A spraying drone stands on tubular legs. This part joins the top of one leg to the flat underside of a hinge bracket.

Datum: z runs up the leg's axis, with its origin where the axis meets the underside.

- Leg: tube 25.4 mm outside, 2 mm wall. Its end is at z = -9. A 5.5 mm cross hole runs along y at z = -45.
- Underside: its normal is (-0.122, -0.252, 0.960), 16.3° off the leg.
- The underside has two M6 threads, square to it, at (-34.6, 31.8, 4.0) and (34.8, -10.6, 1.6).
- Folding arm: its root meets the bracket at a joint face square to the underside, 15 mm from the origin toward (-0.728, -0.635, -0.259). Beyond that face the root's lower side is level with the underside. It swings away as the arm folds, and its hinge lets it sink 0.1 mm.
- Hard landing: 820 N, nearly along the leg, with 57 N m of bending at its top.
- Outdoors, with mud, pesticide and daily hosing.
- The leg must come off for replacement.
- 20,000 a year.

The leg meets the bracket at a skew angle, and a casting gives that angle for nothing at 20,000 a year. I die cast it in A380 and drill it in a jig.

The body is a sleeve round the tube, 35 mm across near the top and tapering for draft. The bore is cast small and drilled to 25.5 mm, which leaves at least 3.9 mm of wall. It grips the tube over 59 mm. If the pressure falls evenly from each end, 57 N m becomes a pair of forces of about 1.5 kN. A step at z = -9 stops the tube's end, so the landing load doesn't rest on the cross bolt alone.

Flat pads 37 mm apart over their faces seat that bolt's head and nut. They taper downward like the sleeve, so both leave the die in one pull.

A 6 mm flange lies along the underside and reaches to both M6 screws, with 6.6 mm holes. A rib runs from the sleeve toward each screw, because there the flange would otherwise bend.

The flange reaches up to 7 mm past the joint face, under the arm's root. Level with the underside, it would leave no gap there, and the root, which can sink 0.1 mm, would rub on it as the arm folds. So its top face lies 1 mm lower from 1 mm inside the joint face outward. That leaves 0.9 mm under a sunken root, and 5 mm of flange. A square step would lean 15° against the die's pull along the leg, so the step slopes at 45° and is cast with the rest.

CAD program (build123d, mm):

```python
"""Left front socket."""

from math import atan2, cos, radians, sin, tan
from build123d import *

FRAME_HEIGHT, FRAME_SLOPE = 538, 10
HINGE_X, HINGE_Y, HINGE_Z = 203, 226, 8  # middle of a joint face; the front ones lie above the frame's plane, the rear ones below
ARM_HEADING = 41
JOINT_H = 60
PORTS = [(-11, 26), (-34, -52)]  # M6, for leg sockets and antenna masts
LEG_D = 25.4
LEG_WALL = 2
LEG_AT = (-15, -21)
LEG_SOCKET_L = 68
LEG_BOLT = 45
SKID = [(237, -262), (240, 470)]  # corners of the right hoop at the floor
CUT, KEEP = Mode.SUBTRACT, Mode.INTERSECT
X, Y, Z = Vector(1, 0, 0), Vector(0, 1, 0), Vector(0, 0, 1)
FRAME = Pos(0, 0, FRAME_HEIGHT) * Rot(FRAME_SLOPE, 0, 0)


def spot(place, *at):
    return (place * Pos(*at)).position


def way(place, direction):
    return spot(place, Vector(direction)) - place.position


def joint_place(side, end):
    along = Vector(side * cos(radians(ARM_HEADING)), end * sin(radians(ARM_HEADING)))
    return FRAME * Plane((side * HINGE_X, end * HINGE_Y, -end * HINGE_Z), x_dir=along, z_dir=Z * (-side * end)).location


def leg_top(side, end):
    return spot(joint_place(side, end), *LEG_AT, side * end * JOINT_H / 2)


def skid_corner(side, end):
    x, y = SKID[end > 0]
    return Vector(side * x, y, LEG_D / 2)


def leg_place(side, end):
    """z runs up the leg, x as nearly across as it can."""
    up = (leg_top(side, end) - skid_corner(side, end)).normalized()
    return Plane(leg_top(side, end), x_dir=X - up * up.X, z_dir=up).location


def outline(corners, z=0, inset=0):
    """A sketch through corners (x, y) or (x, y, radius), drawn in by inset. A negative radius is a chamfer."""
    points = [Vector(c[0], c[1], z) for c in corners]
    hand = 1 if sum(a.cross(b).Z for a, b in zip(points, points[1:] + points[:1])) > 0 else -1
    turns = []
    for k, corner in enumerate(corners):
        a, b = (points[k] - points[k - 1]).normalized(), (points[(k + 1) % len(points)] - points[k]).normalized()
        angle = atan2(a.cross(b).Z, a.dot(b))
        point = points[k] + Z.cross(a + b) * (hand * inset / (1 + a.dot(b)))
        radius = max(abs(corner[2]) - inset * (1 if angle * hand > 0 else -1), 0.3) if len(corner) > 2 and corner[2] else 0
        reach = radius * tan(abs(angle) / 2)
        turns.append((point - a * reach, a if corner[-1] > 0 else None, point + b * reach))
    edges = []
    for (start, heading, stop), following in zip(turns, turns[1:] + turns[:1]):
        if (stop - start).length > 1e-6:
            edges.append(Edge.make_line(start, stop) if heading is None else Edge.make_tangent_arc(start, heading, stop))
        if (following[0] - stop).length > 1e-6:
            edges.append(Edge.make_line(stop, following[0]))
    return Face(Wire(edges))


def span(x0, x1, y0, y1, radius=0):
    return [(x0, y0, radius), (x1, y0, radius), (x1, y1, radius), (x0, y1, radius)]


def rect(length, width, radius=0, at=(0, 0)):
    return span(at[0] - length / 2, at[0] + length / 2, at[1] - width / 2, at[1] + width / 2, radius)


def workplane(on):
    """The sketch plane, and the sense of heights on it: along "x" a sketch is in (y, z), along "y" in (x, z)."""
    return {"x": (Plane.YZ, 1), "y": (Plane.XZ, -1), "z": (Plane.XY, 1)}[on] if isinstance(on, str) else (Plane(on), 1)


def block(corners, z0, z1, draft=0, on="z", inset=0, mode=Mode.ADD, times=1):
    """Extrudes an outline from z0 to z1, narrowing by the draft; times repeats it round the z axis."""
    plane, sense = workplane(on)
    sketch = plane * outline(corners, sense * z0, inset)
    if draft:
        solid = loft([sketch, plane * outline(corners, sense * z1, inset + abs(z1 - z0) * tan(radians(draft)))], ruled=True, mode=Mode.PRIVATE)
    else:
        solid = extrude(sketch, sense * (z1 - z0), dir=plane.z_dir, mode=Mode.PRIVATE)
    add([solid.rotate(Axis.Z, 360 * k / times) for k in range(times)], mode=mode)


def pocket(corners, z0, z1, draft=0, on="z", inset=0, times=1):
    block(corners, z0, z1, draft, on, inset, CUT, times)


def boss(d, z0, z1, at=((0, 0),), draft=0, on="z", mode=Mode.ADD):
    """Round bosses, d across at z0."""
    plane, sense = workplane(on)
    height, solids = abs(z1 - z0), []
    for x, y in at:
        foot = Plane(plane.from_local_coords((x, y, sense * z0)), x_dir=plane.x_dir, z_dir=plane.z_dir * (sense * (z1 - z0)))
        solids.append(Solid.make_cone(d / 2, d / 2 - height * tan(radians(draft)), height, foot) if draft else Solid.make_cylinder(d / 2, height, foot))
    add(solids, mode=mode)


def hole(d, z0, z1, at=((0, 0),), draft=0, on="z"):
    boss(d, z0, z1, at, draft, on, CUT)


def plain(at, along, d, depth):
    return {"at": tuple(at), "along": tuple(along), "d": d, "depth": depth}


def drill(holes):
    """Drilled holes with their points; threads are drawn at their major diameter."""
    for kind in ("d", "ream", "tap"):
        tools = []
        for h in (h for h in holes if kind in h):
            r, full = h[kind] / 2, h["tap_depth" if kind == "tap" else "depth"]
            section = Plane(h["at"], z_dir=h["along"]) * (Plane.XZ * outline([(0, -1), (r, -1), (r, full), (0, full + 0.6 * r * (kind == "d"))]))
            tools.append(revolve(section, Axis(h["at"], h["along"]), mode=Mode.PRIVATE))
        if tools:
            add(tools, mode=CUT)


SOCKET_FLANGE, SOCKET_PAD, SOCKET_BORE = 6, 18.5, 25.5
ROOT_GAP = 1  # between the flange and the folding arm's root


def socket_seat(side, end):
    """The bracket's underside as seen from the leg, z upward, and the two ports in it."""
    joint = leg_place(side, end).inverse() * joint_place(side, end)
    ports = [spot(joint, *port, side * end * JOINT_H / 2) for port in PORTS]
    return Plane((0, 0, 0), x_dir=ports[0] - ports[1], z_dir=way(joint, Z * (-side * end))), ports


def socket_holes(side, end):
    seat, ports = socket_seat(side, end)
    return [*(plain(port, -seat.z_dir, 6.6, SOCKET_FLANGE + 2.5) for port in ports), plain((0, SOCKET_PAD + 0.5, -LEG_BOLT), -Y, 5.5, 2 * SOCKET_PAD + 5),
            plain((0, 0, -LEG_SOCKET_L), Z, SOCKET_BORE, LEG_SOCKET_L - 9)]


side = -1
end = -1
cast = False

seat, ports = socket_seat(side, end)
a, b = (Vector(p.X, p.Y) for p in ports)
along = (a - b).normalized()
across = Z.cross(along)
plan = [(a + along * 8 - across * 8, 7), (a + along * 8 + across * 8, 7), (across * 24, 20), (b - along * 8 + across * 8, 7), (b - along * 8 - across * 8, 7), (across * -24, 20)]
with BuildPart() as socket:
    block([(p.X, p.Y, radius) for p, radius in plan], 20, -25, 1)
    block(rect(200, 200), 0, -SOCKET_FLANGE, on=seat.location, mode=KEEP)
    boss(35, 10, -LEG_SOCKET_L, draft=0.6)
    block(rect(11, 2 * SOCKET_PAD, -0.8), -LEG_BOLT, -LEG_SOCKET_L, 0.6)
    block(rect(11, 2 * SOCKET_PAD, -0.8), -LEG_BOLT, 10, -0.6)
    for port in ports:
        reach, toward = Vector(port.X, port.Y).length - 7.5, Plane((0, 0, 0), x_dir=(port.X, port.Y, 0), z_dir=Z).location
        with BuildPart():
            block(span(14, reach + 2, -2.4, 2.4), 20, -45, 0.6, on=toward)
            block([(14, -36), (reach, port.Z - SOCKET_FLANGE + 1), (reach, 30), (14, 30)], -5, 5, on=toward * Plane.XZ.location, mode=KEEP)
    pocket(rect(200, 200), 0, 40, on=seat.location)
    # The flange is lower under the arm's root, from 1 inside the joint face; the step slopes at 45 degrees to leave the die
    face, outward = -LEG_AT[0], Plane((0, 0, 0), x_dir=way(leg_place(side, end).inverse() * joint_place(side, end), X), z_dir=seat.z_dir).location
    pocket([(face - 1, -ROOT_GAP), (face + 25, -ROOT_GAP), (face + 25, ROOT_GAP), (face - 1 - 2 * ROOT_GAP, ROOT_GAP)], -70, 70, on=outward * Plane.XZ.location)
    hole(SOCKET_BORE - 1.5, -9, -LEG_SOCKET_L - 1, draft=-0.55)
    hole(LEG_D - 2 * LEG_WALL, -9, 12, draft=1)
    if not cast:
        drill(socket_holes(side, end))

result = socket.part
```
